Please design the top of a small stand whose four legs are 20 × 20 mm profile. Their outer faces enclose 310 × 284 mm, and each has an M5 thread in its end at (±145, ±132) from the middle.

On top:
- a shield that carries a swinging arm. It has 5 mm pegs, 2.5 mm long, at (-98, 15) and (-12, -71), and M3 threads at (74, 15) and (-12, 101). The arm must return to its place after the shield has been off.
- a signal light at (106, 116), with three M3 screws on a 16 mm radius, one of them straight to the rear, and a lead through the middle in a grommet like the one below.

Below:
- a controller box, held by M3 screws from underneath at x -112 and -12, y -94 and 56
- a screen's hanger with M3 threads at (-67, -120) and (-37, -120).

Leads also come up at (-70, 120), through an 18 mm grommet for 3 mm plate. Everything together weighs about 1.2 kg. Hands touch the edges. 100 a year.

All interfaces are holes in one plane, so this is a flat plate, cut by laser; only threads, countersinks and edges are worked afterwards. I take 3 mm aluminium: it suits the grommets, is thicker than the pegs are long, and gives an M3 thread six turns. The controller's four holes are tapped, so its screws go in from below with no nuts on top.

The pegs locate the shield. One enters a round hole of 5.3 mm. The other enters a slot that points at the first and is 1.5 mm longer than it is wide. The slot takes up errors in the pegs' distance but still stops the shield from turning, so the arm comes back to its place.

The screws into the legs and the hanger are countersunk, which keeps the top flat. The plate is flush with the legs at 310 × 284 mm. Its edges are chamfered by 0.4 mm for the hands, and it is anodised.

CAD program (build123d, mm):

```python
"""Top plate."""

import math
from build123d import *

CLEAR = {2: 2.4, 2.2: 2.6, 2.9: 3.3, 3: 3.4, 3.5: 4, 4: 4.5, 4.2: 4.7, 5: 5.5}
SINK = 2.24  # ISO 10642 head, in diameters
EDGE_BREAK = 0.4  # chamfer on the cut edges of plates that a hand meets
PROFILE = 20
STAND_AT = (405, -79)
STAND_W = 310
STAND_D = 284
STAND_R = 2
STAND_T = 3
LEG_X = (STAND_W - PROFILE) / 2
LEG_Y = (STAND_D - PROFILE) / 2
LEGS = [(x, y) for x in (-LEG_X, LEG_X) for y in (-LEG_Y, LEG_Y)]
LIGHT_AT = (106, 116)
LIGHT_FOOT_R = 16
SCREEN_SCREWS = [(-67, -120), (-37, -120)]
CASE_AT = (-62, -19)
CASE_SCREWS = [(x, y) for x in (-50, 50) for y in (-75, 75)]
STAND_LEAD_HOLE = (-70, 120)
GROMMET_HOLE = 18
SHIELD_AT = (393, -64)
SHIELD_SCREWS, SHIELD_PEGS, SHIELD_PEG_D = [(86, 0), (0, 86)], [(-86, 0), (0, -86)], 5
DOWN = (0, 0, -1)
CUT = Mode.SUBTRACT
STANDING = (Align.CENTER, Align.CENTER, Align.MIN)


def facing(at, way, across=None):
    """The place at `at` whose z points along `way`."""
    return Location(Plane(origin=at, z_dir=way, x_dir=across))


def polar(radius, angle):
    return radius * math.cos(math.radians(angle)), radius * math.sin(math.radians(angle))


def level(points, z, origin=(0, 0)):
    return [(origin[0] + x, origin[1] + y, z) for x, y in points]


def bosses(points, way, d, length, mode=Mode.ADD):
    with Locations(*[facing(p, way) for p in points]):
        Cylinder(d / 2, length, align=STANDING, mode=mode)


def holes(points, way, d, depth):
    bosses(points, way, d, depth, CUT)


def countersinks(points, way, mouth):
    with Locations(*[facing(p, way) for p in points]):
        Cone(mouth / 2, 0.5, mouth / 2 - 0.5, align=STANDING, mode=CUT)


def rounded(size, radius, at=(0, 0)):
    with BuildSketch() as shape:
        with Locations(at):
            RectangleRounded(*size, radius)
    return shape.sketch


def slab(axis, span, sketch, mode=Mode.ADD):
    """Extrudes a sketch along an axis; it lies in (y, z), (x, z) or (x, y)."""
    low, high = sorted(span)
    plane = {"x": Plane.YZ.offset(low), "y": Plane.XZ.offset(-high), "z": Plane.XY.offset(low)}[axis]
    extrude(plane * sketch, amount=high - low, dir=plane.z_dir, mode=mode)


LIGHT_SCREWS = [polar(LIGHT_FOOT_R, 90 + 120 * k) for k in range(3)]
LEG_HOLE = 7
LEG_SINK = 11
CASE_MOUNTS = [(CASE_AT[0] + x, CASE_AT[1] + y) for x, y in CASE_SCREWS]
SHIELD_ON_TOP = (SHIELD_AT[0] - STAND_AT[0], SHIELD_AT[1] - STAND_AT[1])

with BuildPart() as plate:
    slab("z", (-STAND_T, 0), rounded((STAND_W, STAND_D), STAND_R))
    chamfer(plate.faces().filter_by(Plane.XY).edges(), EDGE_BREAK)
    holes(level(LEGS, 0), DOWN, LEG_HOLE, STAND_T)
    countersinks(level(LEGS, 0), DOWN, LEG_SINK)
    holes(level(SCREEN_SCREWS, 0), DOWN, CLEAR[3], STAND_T)
    countersinks(level(SCREEN_SCREWS, 0), DOWN, 3 * SINK)
    holes(level(CASE_MOUNTS, 0), DOWN, 3, STAND_T)
    holes(level(SHIELD_SCREWS, 0, SHIELD_ON_TOP), DOWN, CLEAR[3], STAND_T)
    with BuildSketch():  # a hole and a slot locate the shield, and with it the cup arm
        with Locations(*level(SHIELD_PEGS[:1], 0, SHIELD_ON_TOP)):
            Circle(SHIELD_PEG_D / 2 + 0.15)
        with Locations(*level(SHIELD_PEGS[1:], 0, SHIELD_ON_TOP)):
            SlotCenterToCenter(1.5, SHIELD_PEG_D + 0.3, -45)
    extrude(amount=-STAND_T, mode=CUT)
    holes(level(LIGHT_SCREWS, 0, LIGHT_AT), DOWN, CLEAR[3], STAND_T)
    holes([(*LIGHT_AT, 0), (*STAND_LEAD_HOLE, 0)], DOWN, GROMMET_HOLE, STAND_T)

result = plate.part
```
